- Floor of a round trough in a robot's base, on which a circular energy chain lays itself down as the waist turns.
- Datum: the waist axis; angles from the rear of the robot.
- Chain: 56 mm wide, centred on R206. It is fixed at 42° and lies on the floor as far as 235°.
- Two rolled walls, 1.5 mm thick, are welded on top. Their faces toward the chain are at R175 and R237.
- Below: the base casting's flat foot, with M6 threads at R194 and R218 on 42°, and at R206 on 262°. The first two also hold the chain's end bracket.
- Assembly: the trough comes down over two lugs on the pedestal, which fill the sector from −61° to 61° at these radii. Below them it can be turned.
- Plastic links rub on it for years. 120 a year.

The links would wear through any paint, so the tray is bare stainless sheet, 3 mm thick and laser-cut flat.

Its edges follow the outer faces of the welded walls, R173.5 and R238.5, so each wall stands wholly on the sheet.

The open sector matters most. The lugs fill 122°, so a full ring could never come down past them. The tray covers 234°, from 36° to 270°, and leaves 126° open, 2° more than the lugs on each side. It goes down with the gap over the lugs and is then turned 27° home. There it begins just before the chain's fixed end and runs on past the last link that touches down.

Three 6.6 mm holes match the foot's threads. Two of them share the bracket's screws, so the tray needs only one screw of its own.

The model, in build123d:

```python
"""Chain tray. The energy chain lays itself down on this."""

import math
from functools import cache
from build123d import *

Z = Vector(0, 0, 1)
SUBTRACT = Mode.SUBTRACT


def polar(radius, angle):
    return radius * math.cos(math.radians(angle)), radius * math.sin(math.radians(angle))


CLEARANCE = {3: 3.4, 4: 4.5, 5: 5.5, 6: 6.6, 8: 9, 10: 11, 12: 13.5, 16: 17.5}  # ISO 273 medium
CHAIN_R = 206
CHAIN_W = 56
CHAIN_END = 42
CHAIN_HOLES = ((0, -12), (0, 12))
CHAIN_SCREWS = [polar(CHAIN_R + y, CHAIN_END) for _, y in CHAIN_HOLES]
TROUGH_PLAY, TROUGH_T = 3, 1.5  # the chain runs in a trough, between two walls
TROUGH_R = (CHAIN_R - CHAIN_W / 2 - TROUGH_PLAY, CHAIN_R + CHAIN_W / 2 + TROUGH_PLAY)
TRAY_R, TRAY_ANGLES, TRAY_T, TRAY_SCREW = (TROUGH_R[0] - TROUGH_T, TROUGH_R[1] + TROUGH_T), (36, 270), 3, polar(CHAIN_R, 262)


def outline(*corners):
    """A polygon in XY; a corner (x, y, r) is rounded."""
    points = [c[:2] for c in corners]
    if sum(a[0] * b[1] - a[1] * b[0] for a, b in zip(points, points[1:] + points[:1])) < 0:
        points.reverse()
    with BuildSketch() as sketch:
        Polygon(*points, align=None)
        for x, y, r in (c for c in corners if len(c) > 2):
            fillet(sketch.vertices().sort_by_distance((x, y, 0))[0], r)
    return sketch.sketch


def sector(radii, angles):
    """A part of a ring about the origin."""
    with BuildSketch() as sketch:
        with BuildLine():
            for r in radii:
                CenterArc((0, 0), r, angles[0], angles[1] - angles[0])
            for angle in angles:
                Line(*[polar(r, angle) for r in radii])
        make_face()
    return sketch.sketch


def spun(*corners):
    """A solid of revolution about z from its half section (r, z)."""
    with BuildPart() as solid:
        revolve(Plane.XZ * outline(*corners), Axis.Z)
    return solid.part


def cut(cutter, place=Location(), points=((0, 0),)):
    """Takes the cutter away at each point of a face whose z looks out of the piece."""
    with Locations(*[place * Pos(*p) for p in points]):
        add(cutter, mode=SUBTRACT)


@cache
def hole(d, depth, above=0):
    return spun((0, above), (d / 2, above), (d / 2, -depth), (0, -depth))


with BuildPart() as tray:
    extrude(sector(TRAY_R, TRAY_ANGLES), TRAY_T, dir=Z)
    cut(hole(CLEARANCE[6], TRAY_T), Pos(0, 0, TRAY_T), [*CHAIN_SCREWS, TRAY_SCREW])

result = tray.part
```
